Joins a robot's elbow to the reducer that turns its forearm. Datum: elbow axis; x runs along the forearm, z toward the forearm axis at z = 250.

- Elbow face at z = 118: M8 threads at x 78 and 208, y ±34; 5 mm dowels at x 78 and 208, y 0. Its cable and belt window spans x 92 to 184, y −36 to 39.
- Reducer hub: 131.9 across, face at x = 166, sixteen M5 threads on a 120 circle, first at 11.25° from y.
- Belt pulley on the axis, mid-plane x = 147, 79 across with its belt, which runs down to the elbow.
- Fixed cable tube: flange 155.9 across against x = 136, four M4 screws on a 145 circle, first at 45°.
- Rear cover at x = 92, four M4 screws on a 174 circle, first at 45°.
- Rotating cap from x = 188, 196 across; inside it twelve M6 screw heads turn on a 158 circle, also from x = 188. A hose plug passes at y = 102.
- Load: 290 N m bending, 130 N m twist.
- Spatter and dust; 48 a year.

Four things sit on one axis here, above a foot that points sideways. A sand casting in A356 gives this shape at 48 a year, with cored ways for belt and cables, and stays light on a moving elbow.

A 12 mm web between x = 154 and 166 carries the reducer. Its sixteen M5 screws come from behind, with sunk heads. Bending loads the worst of them with 4 × 290/(16 × 0.12) = 0.6 kN.

Behind the web a 134 mm room takes the pulley, and a 156 mm bore seats the cable tube. The belt way is 82 mm wide for a belt 79 mm across.

The barrel is 200 mm round with flats at y = ±92. Ribs on one flat reach y = 97, which leaves at least 5 mm to the hose plug.

The foot is 16 mm thick under its four M8 screws. They stand 130 mm apart along x, so bending pulls two of them with about 1.1 kN each, and twist adds up to 130/0.068/2 = 1.0 kN. Bores and faces are milled from 3 to 6 mm of stock: 5 mm under the foot, 6 mm at the cable tube's seat.

The model, in CadQuery:

```python
"""J4 housing."""

import math
import cadquery as cq


def polar(r, angle, centre=(0, 0)):
    return centre[0] + r * math.cos(math.radians(angle)), centre[1] + r * math.sin(math.radians(angle))


def bolt_circle(d, count, start=0.0, centre=(0, 0)):
    return [polar(d / 2, start + 360 * k / count, centre) for k in range(count)]


def grid(us, vs):
    return [(u, v) for u in us for v in vs]


M = {
    4: {"pitch": 0.7, "hole": 4.5, "sink": 7.5},
    5: {"pitch": 0.8, "hole": 5.5, "sink": 9.5},
    8: {"pitch": 1.25, "hole": 9, "sink": 15},
}
LEAD_IN = 0.5
STOCK = 3
ELBOW_RISE = 250
ELBOW_TOP = 118
J4_BACK = 92
J4_GUARD = 136
J4_WEB = 154
J4_SEAT = 166
J4_FACE = 187
J4_R = 100
J4_GUARD_D, J4_BELT_ROOM, J4_RELIEF, J4_FLAT = 156, 134, 174, 92
J4_FOOT_T, J4_FOOT_SPOT, J4_FOOT_HOLES, J4_DOWELS = 16, 18, grid((78, 208), (-34, 34)), [(78, 0), (208, 0)]
J4_TUBE_HOLES = bolt_circle(145, 4, 45)
J4_COVER_HOLES = bolt_circle(174, 4, 45)
SW4 = {"hub": 132, "hub_holes": bolt_circle(120, 16, 11.25)}


def outline(width, height, radius):
    return cq.Sketch().rect(width, height).vertices().fillet(radius)


def slab(xs, ys, zs):
    return cq.Workplane("XY", origin=(xs[0], ys[0], zs[0])).box(xs[1] - xs[0], ys[1] - ys[0], zs[1] - zs[0], centered=False)


def turned(profile):
    """Revolves (diameter, x) points about the J4 axis."""
    return (
        cq.Workplane("XY", origin=(0, 0, ELBOW_RISE))
        .polyline([(x, d / 2) for d, x in profile])
        .close()
        .revolve(360, (0, 0, 0), (1, 0, 0))
    )


def round_bar(d, start, end, spots=((0, 0),)):
    """Bars along x, placed about the J4 axis."""
    return cq.Workplane("YZ", origin=(start, 0, ELBOW_RISE)).pushPoints(list(spots)).circle(d / 2).extrude(end - start)


def lump(xs, zs, near, far, radius, edge, draft=2.0):
    """A cast mass with an (x, z) outline, drafted both ways from the parting y = 0, its edges rounded."""
    sketch = outline(xs[1] - xs[0], zs[1] - zs[0], radius)
    parting = cq.Workplane("XZ", origin=((xs[0] + xs[1]) / 2, 0, (zs[0] + zs[1]) / 2))
    mass = parting.placeSketch(sketch).extrude(-near, taper=draft)
    mass = mass.union(parting.placeSketch(sketch).extrude(-far, taper=draft))
    return mass.faces("<Y or >Y").edges().fillet(edge)


def tap(x, spots, m, depth):
    """Blind threads, drilled three pitches deeper."""
    pitch = M[m]["pitch"]
    thread = round_bar(m, x, x + depth, spots)
    return thread.union(round_bar(round(m - pitch + 0.001, 1), x, x + depth + 3 * pitch, spots))


def seat(x, d, depth):
    """A bored seat with a lead-in; a negative depth runs towards -x."""
    lead = math.copysign(LEAD_IN, depth)
    return turned([(0, x + depth), (d, x + depth), (d, x + lead), (d + 2 * LEAD_IN, x), (0, x)])


def foot_holes(z, spots, d, depth):
    return cq.Workplane("XY", origin=(0, 0, z)).pushPoints(spots).circle(d / 2).extrude(depth)


def j4_housing_skin():
    skin = round_bar(2 * J4_R, J4_BACK - STOCK, J4_FACE + STOCK)
    skin = skin.intersect(slab((0, 300), (-J4_FLAT, J4_FLAT), (0, 400)))
    skin = skin.union(lump((94, 186), (126, 200), 48, -54, 8, 4))  # neck
    skin = skin.union(lump((66, 222), (ELBOW_TOP - 5, 138), 49, -56, 6, 3))  # foot
    for x in (112, 150):
        skin = skin.union(lump((x - 9, x + 9), (130, 215), 74, -74, 7, 3))  # ribs
    for x in (126, 154):  # ribs across the flat
        skin = skin.union(
            cq.Workplane("XZ", origin=(x, 84, ELBOW_RISE)).placeSketch(outline(10, 88, 4)).extrude(-13, taper=5)
        )
    lug = (  # lug for the zero mark
        cq.Workplane("XY", origin=(J4_FACE - 8, 0, ELBOW_RISE + J4_R - 2))
        .placeSketch(outline(12, 14, 3))
        .extrude(8, taper=10)
    )
    return skin.union(lug)


def j4_housing_room():
    room = turned([(0, J4_BACK - 10), (150, J4_BACK - 10), (150, J4_GUARD - 2 * STOCK), (128, J4_GUARD - 2 * STOCK), (128, J4_WEB - STOCK), (84, J4_WEB - STOCK),
                   (84, J4_SEAT + STOCK), (126, J4_SEAT + STOCK), (126, J4_FACE + 10), (0, J4_FACE + 10)])
    room = room.union(slab((99, 128), (-30, 30), (ELBOW_TOP - 12, 200)).edges("|Z").fillet(6))  # way for the cables
    for end, top in ((J4_WEB, 215), (178, 170)):  # way for the belt
        room = room.union(slab((J4_GUARD - 1, end), (-41, 41), (ELBOW_TOP - 12, top)).edges("|Z").fillet(2))
    return room


housing = j4_housing_skin().cut(j4_housing_room())
housing = housing.cut(slab((0, 300), (-100, 100), (100, ELBOW_TOP)))
for start, end in ((J4_BACK - 10, J4_BACK), (J4_FACE, J4_FACE + 10)):
    housing = housing.cut(round_bar(2 * J4_R + 4, start, end))

housing = (
    housing
    .cut(seat(J4_BACK, J4_GUARD_D, J4_GUARD - J4_BACK))
    .cut(round_bar(J4_BELT_ROOM, J4_BACK, J4_WEB))
    .cut(round_bar(J4_RELIEF, J4_FACE - STOCK, J4_FACE))
    .cut(seat(J4_FACE - STOCK, SW4["hub"], J4_SEAT - (J4_FACE - STOCK)))
    .cut(round_bar(M[5]["hole"], J4_WEB + 5, J4_SEAT + 5, SW4["hub_holes"]))
    .cut(round_bar(M[5]["sink"], J4_WEB, J4_WEB + 5, SW4["hub_holes"]))
    .cut(tap(J4_BACK, J4_COVER_HOLES, 4, 9))
    .cut(tap(J4_GUARD, J4_TUBE_HOLES, 4, 8))
    .cut(foot_holes(ELBOW_TOP, J4_FOOT_HOLES, M[8]["hole"], J4_FOOT_T))
    .cut(foot_holes(ELBOW_TOP + J4_FOOT_T, J4_FOOT_HOLES, J4_FOOT_SPOT, 6))
    .cut(foot_holes(ELBOW_TOP, J4_DOWELS, 5.1, 9))
)

result = housing
```
